- One of four boards that carry split logs on a level of a firewood shelter, while air rises between them.
- Datum: centre of the level, at its top surface.
- Each end rests on a ledge whose surface is 21 mm down and reaches from 357 to 400 mm out, where an upright wall stops it. The ledge has 2.8 mm pilots 371 mm out, at 82 mm pitch from front to back.
- Rails in front and behind leave 340 mm clear for the four boards.
- Gaps must let air through but stay under 20 mm.
- Load: 182 N a board, evenly spread; sag at most 4 mm.
- Wet logs, and timber that swells about 1% across the grain.
- 4,800 a year.

Four boards share 340 mm. At 70 mm wide they leave five equal gaps of 12 mm, which pass air, hold kindling and easily take 0.7 mm of swelling a board.

The ledges set the thickness at 21 mm for a level top. In pine that is stiff enough: over 757 mm between bearing centres, 182 N gives 5 × 182 × 757³ / (384 × 9,000 × 54,000) = 2.1 mm of sag.

The board is 798 mm long, 1 mm short of the wall at each end, so it drops in after painting and still has 42 mm on each ledge. One 4.5 mm countersunk hole at each end, 28 mm from the end, meets the pilot. The screws only keep the board in place, and a single central one lets it swell both ways. Plain planed stock, sawn to a stop and drilled in a jig, suits the quantity.

The model, in FreeCAD:

```python
"""Deck board, top up. The origin is the board's own centre: 10.5 mm below the level's top surface, and 41 or 123 mm in front of or behind the level's centre."""

import FreeCAD as App
import Part
from FreeCAD import Vector

WIDTH = 910
POST = 55
EASE = 2  # radius on the long edges of planed stock
PLAY = 1
OPENING = WIDTH - 2 * POST
SLAT_W = 70
DECK_T = 21
DECK_SCREW = (4, 40)
END_GAP = 28
DECK_SCREW_X = OPENING / 2 - PLAY - END_GAP
BOTH = (-1, 1)

DECK_HOLES = [(e * DECK_SCREW_X, 0) for e in BOTH]
size = (OPENING - 2 * PLAY, SLAT_W, DECK_T)

board = Part.makeBox(*size, Vector(-size[0] / 2, -size[1] / 2, -size[2] / 2))
long_edges = [e for e in board.Edges if e.BoundBox.XLength > 1]
result = board.makeFillet(EASE, long_edges)

hole_r = (DECK_SCREW[0] + 0.5) / 2
head_r = DECK_SCREW[0]
for x, y in DECK_HOLES:
    hole = Part.makeCylinder(hole_r, DECK_T + 2, Vector(x, y, -DECK_T / 2 - 1))
    # 90 degree countersink, as deep as its radius
    sink = Part.makeCone(0, head_r, head_r, Vector(x, y, DECK_T / 2 - head_r))
    result = result.cut(hole).cut(sink)

Part.show(result)
```
